Carries the inner hinge of an elevon on an unmanned aircraft's wing. It is square to the spar; datum at the spar's centre, distances aft and up in mm.

- Spar: 36 mm square.
- Hinge axis: (92, 8), parallel to the spar. It turns ±25° in a spherical bearing whose outer ring is 22 mm across and 7 mm wide.
- Peak load: a pushrod pulls 1.36 kN on the hinge shaft, 20.5 mm inboard of the bearing. The elevon's other bearing is 1,240 mm outboard.
- A 10 mm nylon cable tube ends in the rib at (−32, −6).
- An access hatch below lies on the outside of the 2.5 mm skin, under the rib's lower edge. Its M4 screws come up through the skin into the rib at 38 and 120 aft, and are undone at every actuator service.
- Skins about 52 apart at the spar; foam lies against parts of the rib.
- Wet weather. 24 a year.

The overhung pushrod puts 1.36 x (1 + 20.5 / 1,240) = 1.38 kN on the bearing. Beside the bore there is ample metal for that, so strength doesn't set the thickness. The bearing and the screws do: 8 mm seats the whole 7 mm ring and leaves 1.5 mm on each side of the 4.9 mm threads in the edge, which take inserts for the M4 hatch screws.

It is laser-cut 6061, which takes a thread and a press fit that laminate wouldn't hold. The laser can't give a bearing fit, so the seat is reamed to 21.98 mm, a 0.02 mm press, with a 0.4 mm lead-in at each face. The two edge holes are tapped square to the wing's skin, so the hatch screws seat flat. Plain M4 threads in aluminium would wear at every service, and the rib is bonded into the wing and can't be changed. So both holes are tapped for screw-locking stainless wire thread inserts, M4 and 4 mm long, which are wound in after anodising and can be replaced from below. The 10 mm hatch screws pass 2 mm of hatch, 2.5 mm of skin and 0.15 mm of glue, and reach 5.3 mm into the rib: right through these inserts, where they would end inside 6 mm ones. The inserts grip the screws without thread locker, which could wind an insert out with its screw.

The 36.3 mm square opening keys the rib on the spar. The cable tube has a 10.3 mm hole, and there are three more holes of 22, 16 and 16 mm. Anodising guards it against damp.

The model, in CadQuery:

```python
"""Hinge rib, lying flat: from the spar's centre x runs aft and y up; z runs along the spar from the middle of the rib's thickness."""

import math
import cadquery as cq

SKIN = 2.5
BOND = 0.15
PRESS = 0.02
LEAD_IN = 0.4
ROOT_X, ROOT_Y, ROOT_CHORD = 700, 730, 460
TIP_X = 2600
TIP_Y = 1690
TAPER, RISE = 0.06, 0.115  # chord lost along the span; slope of the chord
FOIL_UP, FOIL_DOWN, FOIL_NOSE = 38, 20, 0.0015
SWEEP, SPAR_Y, SPAR_Z = 26, 828, 16
SPAR = 36
HINGE_N = 92
HINGE_Z = 8
HINGE_RIB_S = 556
HINGE_RIB = 8
HATCH_THREAD = 9
HATCH_TAP = 4.9  # across the thread that an M4 wire insert is wound into
SWIVEL_D = 22
HATCH_N = (38, 120)
NOSE_CONDUIT = 10
NOSE_CONDUIT_AT = (-32, -6)
SIN, COS = math.sin(math.radians(SWEEP)), math.cos(math.radians(SWEEP))
WING = cq.Plane((ROOT_X, SPAR_Y, SPAR_Z), (COS, SIN, 0), (0, 0, 1))


def foil(u):
    """NACA four-digit thickness along the chord, 1.03 at most, with a slight chine at the nose."""
    e = math.sqrt(FOIL_NOSE)
    root = math.sqrt(u + FOIL_NOSE) - e if u > 0 else u / (2 * e)
    return (2.969 * root / (math.sqrt(1 + FOIL_NOSE) - e) - 1.26 * u - 3.516 * u ** 2 + 2.843 * u ** 3 - 1.036 * u ** 4) / 0.925


class Surface:
    """A face of the aircraft as a height over the plan, counted outward: side 1 is the top, -1 the underside.
    chord gives leading edge and trailing edge at x."""

    def __init__(self, side, height, chord, skin=SKIN):
        self.side, self.height, self.chord, self.skin = side, height, chord, skin

    def slope(self, x, y):
        h = self.height(x, y)
        return h, (self.height(x + 0.01, y) - h) / 0.01, (self.height(x, y + 0.01) - h) / 0.01

    def z(self, x, y, depth=0.0):
        """Where the face that lies so deep under this one is met."""
        a, b = x, y
        for _ in range(20):
            (h, p, q), was = self.slope(a, b), (a, b)
            n = math.hypot(1, p, q)
            a, b = x - depth * p / n, y - depth * q / n
            if math.dist((a, b), was) < 0.002:
                break
        return self.side * (h + p * (a - was[0]) + q * (b - was[1]) - depth / n)

    def seat(self, x, y, depth=0.0):
        """A plane on the face, or so deep under it, that looks outward."""
        h, p, q = self.slope(x, y)
        normal = cq.Vector(-p, -q, self.side).normalized()
        return cq.Plane(cq.Vector(x, y, self.side * h) - normal * depth, cq.Vector(0, 1, 0).cross(normal), normal)


def wing_chord(x):
    front, chord = ROOT_Y + (x - ROOT_X) * (TIP_Y - ROOT_Y) / (TIP_X - ROOT_X), ROOT_CHORD - TAPER * (x - ROOT_X)
    return front, front + chord


def wing_surface(side):
    def height(x, y):
        front, rear = wing_chord(x)
        return side * RISE * (y - front) + SKIN + (FOIL_UP if side > 0 else FOIL_DOWN) * (rear - front) / ROOT_CHORD * foil((y - front) / (rear - front))
    return Surface(side, height, wing_chord)


WING_TOP, WING_BOTTOM = wing_surface(1), wing_surface(-1)


def closer_at_ends(first, last, count):
    return [first + (last - first) * (k / count - 0.11 * math.sin(2 * math.pi * k / count)) for k in range(count + 1)]


def wing_at(s, n, z=0.0):
    return WING.toWorldCoords((s, n, z))


def wing_plan(s, n):
    return wing_at(s, n).toTuple()[:2]


def rib_plane(s, n=0.0, z=0.0):
    return cq.Plane(wing_at(s, n, z), WING.yDir, WING.xDir)


def bore(diameter, length, ease=0.3):
    return [(diameter / 2 + ease, 0), (diameter / 2, ease), (diameter / 2, length - ease), (diameter / 2 + ease, length)]


def bored(diameter, length):
    """What a hole with a lead-in at each end takes away."""
    outline = [(0, 0), *bore(diameter, length, LEAD_IN), (0, length)]
    return cq.Workplane("XZ").polyline(outline).close().revolve(360, (0, 0), (0, 1))


HATCH_SPOTS = [wing_plan(HINGE_RIB_S, n) for n in HATCH_N]


def edge_height(plane, t, face, depth, thick):
    """How far an upright plate reaches at t, if it keeps so deep inside a skin."""
    spots = [plane.toWorldCoords((t, 0, way * thick / 2)) for way in (-1, 1)]
    return face.side * min(face.side * face.z(p.x, p.y, depth) for p in spots) - plane.origin.z


def web(plane, first, last, top, bottom, thick):
    """The outline of an upright plate between the skins; it ends where they come within 9 mm."""
    def heights(t):
        spots = [plane.toWorldCoords((t, 0, way * thick / 2)) for way in (-1, 1)]
        if not all(top.chord(p.x)[0] + 2.4 * top.skin < p.y < top.chord(p.x)[1] for p in spots):
            return 0, 0
        return edge_height(plane, t, top, top.skin + BOND, thick), edge_height(plane, t, bottom, bottom.skin + BOND, thick)

    while (h := heights(first))[0] - h[1] < 9:
        first += 1
    while (h := heights(last))[0] - h[1] < 9:
        last -= 1
    rows = [(t, *heights(t)) for t in closer_at_ends(first, last, 40)]
    upper = [(t, high) for t, high, _ in rows]
    lower = [(t, low) for t, _, low in rows[::-1]]
    marks = list(range(len(rows)))
    return (
        cq.Workplane("XY")
        .spline(upper, parameters=marks)
        .lineTo(*lower[0])
        .spline(lower, parameters=marks)
        .close()
    )


def in_rib(s, plane):
    return cq.Plane(cq.Location(rib_plane(s)).inverse * cq.Location(plane))


HINGE_RIB_SEATS = [in_rib(HINGE_RIB_S, WING_BOTTOM.seat(x, y, SKIN)) for x, y in HATCH_SPOTS]


def hinge_rib_blank():
    outline = web(rib_plane(HINGE_RIB_S), -120, 330, WING_TOP, WING_BOTTOM, HINGE_RIB)
    for x, y, diameter in ((*NOSE_CONDUIT_AT, NOSE_CONDUIT + 2 * BOND), (40, 6, 22), (63, 10, 16), (119, 20, 16)):
        outline = outline.moveTo(x, y).circle(diameter / 2)
    spar_hole = cq.Workplane("XY").box(SPAR + 2 * BOND, SPAR + 2 * BOND, 2 * HINGE_RIB).edges("|Z").fillet(2)
    half = outline.extrude(HINGE_RIB / 2, clean=False).cut(spar_hole, clean=False)
    return half.union(half.mirror("XY"), clean=False)


rib = hinge_rib_blank().cut(
    bored(SWIVEL_D - PRESS, HINGE_RIB).translate((HINGE_N, HINGE_Z, -HINGE_RIB / 2)), clean=False
)
for seat in HINGE_RIB_SEATS:
    rib = rib.cut(cq.Workplane(seat).cylinder(2 * HATCH_THREAD + 4, HATCH_TAP / 2), clean=False)

result = rib
```
